Between an exoskeleton's outer thigh tube and the wearer's thigh goes a carrier for two wire guides, a 50 mm strap and the pads, which also covers the knee's wire wheels. With the hip axis on the tube's line as datum, its outer face lies 35 mm inboard, held by M5 bolts 123 and 265 mm down; the front guide's M3 screws are 167 mm down, 41 and 59 mm ahead, and the rear guide's are 15 mm behind, 217 and 235 mm down; the 42 mm wheels, centred 370 and 420 mm down, must be covered at least to the lower one's axis. The rear guide pushes forward with up to 27 N, the front guide is held elsewhere against its wires' pull, and the leg leans on it through the pads; four are made a year for indoor use.

All the interfaces lie in one plane, so this is a flat 2 mm sheet of 5052-H32, laser-cut with every hole in one go. Its edges are broken by hand, because it lies against a leg, and then it is painted.

The main strip is 44 mm wide, 1 mm beyond the wheels on each side, and runs from 80 to 425 mm down. That ends 5 mm past the lower wheel's axis and leaves its lowest 16 mm uncovered. A wing reaches 68 mm forward to carry the front guide, with a sloping lower edge where it joins the strip.

Two slots 18 mm wide take out about 16 g. The lower one ends at 346 mm, just above the upper wheel's rim at 349 mm, so it does not open the cover. The upper one leaves over 4 mm of metal beside the rear guide's screws.

CAD program (FreeCAD, mm):

```python
"""Thigh leaf. Carries the cuff, the knee pad and both guides, and guards the knee's pulleys.

y (forward) and z (up) start at the hip axis on the tube's line; x = 0 is the middle of the sheet, 36 mm inboard of that line.
"""

import FreeCAD as App
import Part
from FreeCAD import Vector

THIGH = 420
CLEAR = {3: 3.4, 4: 4.5, 5: 5.5}
INSIDE_R = 3.5
BEARING_W = 5
FORK_W = 28
SPACER_LEN = 7.5
PULLEY_X = -(FORK_W / 2 + SPACER_LEN + BEARING_W / 2)
CASE_MIDDLE = -194
SADDLE_PITCH = 142
GUIDES = {"front": (50, -167, 0), "rear": (-15, -226, 90)}  # y, z and turn on the thigh leaf
GUIDE_W = 32
GUIDE_SCREWS = 18
LEAF_T = 2
LEAF_W = 44
LEAF_TOP = -80
LEAF_FOOT = -THIGH - 5
LEAF_WING = (-150, -178, -200)
LEAF_SLOT_W, LEAF_SLOTS = 18, [(-140, -250), (-282, -346)]  # lightening slots


def side_of(place, y, z):
    at = place.multVec(Vector(0, y, z))
    return at.y, at.z


SADDLES = [CASE_MIDDLE + s * SADDLE_PITCH / 2 for s in (1, -1)]


def guide_place(case):
    y, z, turn = GUIDES[case]
    return App.Placement(Vector(PULLEY_X, y, z), App.Rotation(Vector(1, 0, 0), turn))


def on_face(y, z):
    return Vector(-LEAF_T / 2, y, z)


def hole(d, y, z):
    return Part.makeCylinder(d / 2, LEAF_T, on_face(y, z), Vector(1, 0, 0))


def slot(high, low):
    r = LEAF_SLOT_W / 2
    a, b = on_face(-r, high - r), on_face(r, high - r)
    c, d = on_face(r, low + r), on_face(-r, low + r)
    wire = Part.Wire([
        Part.Arc(a, on_face(0, high), b).toShape(),
        Part.LineSegment(b, c).toShape(),
        Part.Arc(c, on_face(0, low), d).toShape(),
        Part.LineSegment(d, a).toShape(),
    ])
    return Part.Face(wire).extrude(Vector(LEAF_T, 0, 0))


half, tip, (top, under, root) = LEAF_W / 2, GUIDES["front"][0] + GUIDE_W / 2 + 2, LEAF_WING
outline = [(-half, LEAF_TOP), (-half, LEAF_FOOT), (half, LEAF_FOOT), (half, root), (tip, under), (tip, top), (half, top), (half, LEAF_TOP)]
points = [on_face(y, z) for y, z in outline]
leaf = Part.Face(Part.makePolygon(points + points[:1])).extrude(Vector(LEAF_T, 0, 0))
leaf = leaf.makeFillet(INSIDE_R, [e for e in leaf.Edges if e.BoundBox.XLength > LEAF_T / 2])

cuts = [hole(CLEAR[3], *side_of(guide_place(case), s * GUIDE_SCREWS / 2, 0)) for case in GUIDES for s in (1, -1)]
cuts += [hole(CLEAR[5], 0, z) for z in SADDLES]
cuts += [slot(high, low) for high, low in LEAF_SLOTS]

result = leaf.cut(cuts)
Part.show(result)
```
